Service staff reach the electronics of a light-tight bench cabinet by taking off its right side. Design that side. Positions are (x, z): x from the cabinet's front, z above the bench, in mm.

- Cabinet outline to close: (0, 12), (390, 12), (390, 502), (40.5, 502), (0, 347).
- It lies on flanges 14 mm wide along every edge, all in one plane.
- M3 nuts in those flanges: x 63.5, 189 and 314.5 at both z 17.5 and z 496.5; z 25, 150.5, 276 and 401.5 at x 384.5; z 25, 150.5 and 276 at x 5.5; one at (19.9, 401.5).
- Other equipment stands close beside it and buffer is wiped off, so nothing may stand proud outside.
- Two people carry the cabinet, which may weigh 25 kg at most.
- 300 a year.

Since all the flanges lie in one plane, the cover can be a flat plate without bends. It is laser-cut from steel to the cabinet's outline, with 2 mm corner radii that leave no sharp points for the hands.

Nothing may stand proud, so the 14 screws are countersunk. This sets the thickness. A standard M3 head is 5.5 mm wide and up to 1.65 mm high; its cone takes (5.5 - 3) / 2 = 1.25 mm, and the rest is a straight rim. In a 5.5 mm countersink the heads could stand 0.4 mm proud. The countersinks are therefore 6.3 mm wide, which over a 3.4 mm hole is (6.3 - 3.4) / 2 = 1.45 mm deep. The 2 mm sheet keeps 0.55 mm of straight hole under them; 1.52 mm sheet would keep only 0.07 mm, a knife edge. The flanges stay where they are, so the outer face lies 0.48 mm further out than with 1.52 mm sheet.

Thicker sheet costs weight. The plate is 0.188 m², so it weighs 0.188 x 2 x 7.85 = 2.95 kg. That is 0.188 x 0.48 x 7.85 = 0.7 kg more than in 1.52 mm, in a cabinet with a 25 kg limit.

Neighbouring screws are at most about 126 mm apart. They pull the plate down on the 14 mm flanges, and that lap keeps the light out.

The model, in CadQuery:

```python
"""Right cover."""

import math
import cadquery as cq

DEPTH, FOOT_H, TOP = 390, 12, 502
KNEE, SETBACK = 347, 40.5  # where the fascia starts to lean, and how far it falls back
COVER_T = 2  # leaves straight hole under the countersinks
EDGE = 5.5
SCREW_PITCH = 125.5
SIDE = 230.98  # from the cabinet's middle to the flanges that the cover lies on
COVER_R = 2
LEAN = math.atan2(SETBACK, TOP - KNEE)
OUTLINE = [(0, FOOT_H), (DEPTH, FOOT_H), (DEPTH, TOP), (SETBACK, TOP), (0, KNEE)]
CLEAR = {3: 3.4, 4: 4.5, 5: 5.5}
SINK = 6.3  # sinks a countersunk M3 head, 5.5 wide, with its straight rim

COLUMNS, ROWS = [63.5 + n * SCREW_PITCH for n in range(3)], [25 + n * SCREW_PITCH for n in range(4)]
RIM = {"Base-1": [(x, FOOT_H + EDGE) for x in COLUMNS],
       "Rear panel-1": [(DEPTH - EDGE, z) for z in ROWS],
       "Front panel-1": [(EDGE, z) for z in ROWS[:3]],
       "Roof-1": [(x, TOP - EDGE) for x in COLUMNS] + [(EDGE / math.cos(LEAN) + (ROWS[3] - KNEE) * math.tan(LEAN), ROWS[3])]}
RIGHT_SCREWS = [point for points in RIM.values() for point in points]

cover = (
    cq.Workplane("XZ", origin=(0, -SIDE, 0))
    .polyline(OUTLINE).close()
    .extrude(COVER_T)
    .edges("|Y").fillet(COVER_R)
    .copyWorkplane(cq.Workplane("XZ", origin=(0, -SIDE - COVER_T, 0)))
    .pushPoints(RIGHT_SCREWS)
    .cskHole(CLEAR[3], SINK, 90, depth=2 * COVER_T)
)

result = cover
```
